Side guard for the four propellers of a 23 g toy quadcopter. It meets walls first and takes falls of 2 m, about 0.45 J.

Datum: middle of the body's seam, z up, millimetres.
- Propellers: diameter 31, at (±17.5, ±17.5), blades at z = 8.4 to 10.8.
- Motor pods on the same axes: free from a shoulder at z = -2.8 down to a barb at z = -7, tapering from diameter 8.0 to 7.87. Push on from below.
- Each pod has a rib 4.5 wide toward the body's middle.
- Top guard: four pegs, 48.5 from the middle on the diagonals, each 1.6 along the radius and 2.4 across. It seats at z = 9.8 and its barbs catch 2.7 lower.
- Overall no more than 90 x 90 in plan.
- No tools or screws; 100,000 a year.

A guard that hits walls must bend and spring back, so I choose PA6, moulded in one piece.

The band is 1 mm thick and 2.6 mm high, centred at z = 8.5, beside the lower part of the blades. It runs as four lobes of 21.6 mm radius about the motors, joined by hollow curves. That keeps it 5.6 mm from the propeller tips, and the struts' thicker ends 4.9 mm, room to flex in a bump, and the whole hoop measures 79 mm across.

Eight bowed struts of 1.5 mm diameter carry it, two from each pod, splayed 52 degrees either side of the arm. Their curve lets them give in a fall where straight ones would pass the blow to the pod.

Each pair ends in a collar 4 mm high that fits between shoulder and barb. Its bore is 7.91 mm, up to 0.08 mm tight near the shoulder, where the pod is thickest. A 4.7 mm gap toward the middle clears the pod's rib and lets the collar spring over the barb.

Four round pads on the diagonals have slots of 1.7 x 2.5 mm, with a lead-in, for the top guard's pegs.

The model, in CadQuery:

```python
"""Cage hoop."""

import math
import cadquery as cq

SIDES = (-1, 1)
WALL = 1
MOTOR_PITCH = 35
ARM = MOTOR_PITCH / math.sqrt(2)
ARM_ANGLES = (45, 135, 225, 315)  # degrees from +x, one for each pod
TUB_DEPTH = 2.8
POD_D = 8
CHANNEL_WIDTH = 2.2
HOOP_R, HOOP_WAIST_R, HOOP_Z, HOOP_HEIGHT, HOOP_WALL = 21.6, 46, 8.5, 2.6, 1
CORNER_R, CORNER_D = 48.5, 5
PEG_SIZE = (1.6, 2.4)
PEG_PLAY = 0.1
PIP_HEIGHT = 0.5  # each strut's end stands out of the hoop
STRUT_D, STRUT_SPLAY = 1.5, 52  # each side of its arm
STRUT = [(21.3, 8.6), (20.4, 4.5), (17.8, 0.5), (13.5, -1.9), (9, -3), (4.5, -3.9)]  # distance from the motor's axis, z
COLLAR_HEIGHT, COLLAR_WALL, COLLAR_PRESS, COLLAR_EAR = 4, 1.2, 0.09, 6


def about_z(part, angle):
    """The part turned about the z axis."""
    return part.rotate((0, 0, 0), (0, 0, 1), angle)


def rod(path, diameter):
    """A round rod along a curve in the plane XZ."""
    line = cq.Workplane("XZ").spline(path)
    start = cq.Plane(origin=line.val().startPoint(), xDir=(0, 1, 0), normal=line.val().tangentAt(0))
    return cq.Workplane(start).circle(diameter / 2).sweep(line)


def hoop_outline(radius):
    """Four lobes about the motors, with hollow blends between them."""
    half, blend = MOTOR_PITCH / 2, HOOP_WAIST_R + HOOP_R - radius
    motor = cq.Vector(half, half, 0)
    centre = cq.Vector(0, half + math.sqrt((HOOP_R + HOOP_WAIST_R) ** 2 - half ** 2), 0)
    touch = motor + (centre - motor).normalized() * radius
    crest = half + radius / math.sqrt(2)
    lobe = cq.Edge.makeThreePointArc(cq.Vector(touch.y, touch.x, 0), cq.Vector(crest, crest, 0), touch)
    waist = cq.Edge.makeThreePointArc(touch, cq.Vector(0, centre.y - blend, 0), cq.Vector(-touch.x, touch.y, 0))
    return cq.Wire.assembleEdges(
        [edge.rotate(cq.Vector(0, 0, 0), cq.Vector(0, 0, 1), 90 * k) for k in range(4) for edge in (lobe, waist)]
    )


def make_collar():
    strut, bore, gap = rod(STRUT, STRUT_D), (POD_D - COLLAR_PRESS) / 2, CHANNEL_WIDTH + 2 * WALL + 0.5
    parting = STRUT[-1][1]
    pip = (
        cq.Workplane()
        .circle(STRUT_D / 2 + 0.1)
        .extrude(HOOP_HEIGHT / 2 + PIP_HEIGHT + 0.4)
        .edges("%CIRCLE")
        .fillet(0.4)
        .translate((HOOP_R - 0.3, 0, HOOP_Z - 0.4))
    )

    collar = cq.Workplane()
    for end in (-TUB_DEPTH, -TUB_DEPTH - COLLAR_HEIGHT):
        height = end - parting
        spread = 2 * abs(height) * math.tan(math.radians(0.6))
        band = cq.Workplane(origin=(0, 0, parting)).circle(bore + COLLAR_WALL).extrude(height, taper=0.6)
        ears = (
            cq.Workplane(origin=(-COLLAR_EAR / 2, 0, parting))
            .rect(COLLAR_EAR, gap + 2 * COLLAR_WALL)
            .extrude(height, taper=0.6)
        )
        # the mouth is narrowest at the parting
        mouth = (
            cq.Workplane(origin=(-(COLLAR_EAR + 1) / 2, 0, end))
            .rect(COLLAR_EAR + 1 + spread, gap + spread)
            .extrude(-height, taper=0.6)
        )
        half = band.union(ears).cut(mouth)
        collar = collar.union(half) if collar.solids().size() else half

    for side in SIDES:
        collar = collar.union(about_z(strut, side * STRUT_SPLAY)).union(about_z(pip, side * STRUT_SPLAY))

    seat = (
        cq.Workplane("XZ")
        .polyline([
            (0, -TUB_DEPTH - COLLAR_HEIGHT),
            (bore, -TUB_DEPTH - COLLAR_HEIGHT),
            (bore, -TUB_DEPTH - 0.3),
            (bore + 0.3, -TUB_DEPTH),
            (0, -TUB_DEPTH),
        ])
        .close()
        .revolve(360, (0, 0, 0), (0, 1, 0))
    )
    return collar.cut(seat)


def make_corner():
    """An eye for a corner peg, on the +x axis."""
    flare = 2 * 0.4 * math.tan(math.radians(30))
    lead_in = (
        cq.Workplane(origin=(CORNER_R, 0, HOOP_Z + HOOP_HEIGHT / 2))
        .rect(*(size + flare for size in PEG_SIZE))
        .extrude(-0.4, taper=30)
    )
    return (
        cq.Workplane(origin=(CORNER_R, 0, HOOP_Z - HOOP_HEIGHT / 2))
        .circle(CORNER_D / 2)
        .rect(*(size + PEG_PLAY for size in PEG_SIZE))
        .extrude(HOOP_HEIGHT)
        .cut(lead_in)
    )


def make_cage_hoop():
    hoop = (
        cq.Workplane()
        .newObject([hoop_outline(HOOP_R + HOOP_WALL / 2), hoop_outline(HOOP_R - HOOP_WALL / 2)])
        .toPending()
        .extrude(HOOP_HEIGHT)
        .translate((0, 0, HOOP_Z - HOOP_HEIGHT / 2))
    )
    collar = make_collar().translate((ARM, 0, 0))
    corner = make_corner()
    for angle in ARM_ANGLES:
        hoop = hoop.union(about_z(collar, angle)).union(about_z(corner, angle))
    return hoop


result = make_cage_hoop()
```
